In a watch's hand-setting gear, one small wheel has no post below it, because a spring lies there; its bearing has to hang from the cover plate above. Measure down from the cover's underside. The wheel is 0.25 thick and 3.3 across its teeth, with a 1.0 bore, and should run at 0.05 to 0.30. The cover is 0.4 thick and takes an S0.6 screw, 0.9 long under its head, through a clearance hole. The main plate's face is at 1.02, and a pinion's teeth, whose upper ends are at 0.30, pass 1.14 mm from the stud's axis. Side load while setting reaches about 4 N. We build 20 watches a year.

A headed stud, drawn up against the cover by the screw, does both jobs: its neck is the bearing and its head keeps the wheel from dropping. The neck is 0.97 across for 0.03 of play, and 0.33 long, which leaves the wheel 0.08 between cover and head. Its teeth reach 0.51 over the pinion's, and on full-height teeth it would land after 0.05, 0.03 short of the head. So I'm asking the pinion's designer to turn those teeth down from 2.82 to 1.6 across over their top 0.15. The wheel's teeth then pass 0.10 outside the turned part and, with the wheel down on the head, stay 0.12 above the full teeth, which gives it its 0.08 of endshake.

The head is 1.5 across and 0.3 thick. It overlaps the wheel's bore by 0.25 all round, stays 0.39 clear of the pinion and ends 0.39 above the plate. The stud is tapped right through; 0.5 of the screw's thread enters its 0.63 length.

It is turned from 420 steel, hardened and polished, since the wheel rubs on it under load.

CAD program (FreeCAD, mm):

```python
"""Setting stud. It hangs from the cover, over the spring, and carries the small wheel. z points up; the cover's underside lies at z = 9.12."""

import FreeCAD as App
import Part
from FreeCAD import Vector

CLOSE = 0.03
END = 0.03
Z_SET = 8.82
Z_COVER = 9.12
FRAME_T = 0.3
SCREW_D = 0.6
SEAT = 1

z_top = Z_SET - END
z_bottom = z_top - FRAME_T

head = Part.makeCylinder(1.5 / 2, FRAME_T, Vector(0, 0, z_bottom))
seat = Part.makeCylinder((SEAT - CLOSE) / 2, Z_COVER - z_top, Vector(0, 0, z_top))
hole = Part.makeCylinder(SCREW_D / 2, Z_COVER - z_bottom + 2, Vector(0, 0, z_bottom - 1))

result = head.fuse(seat).cut(hole).removeSplitter()
Part.show(result)
```
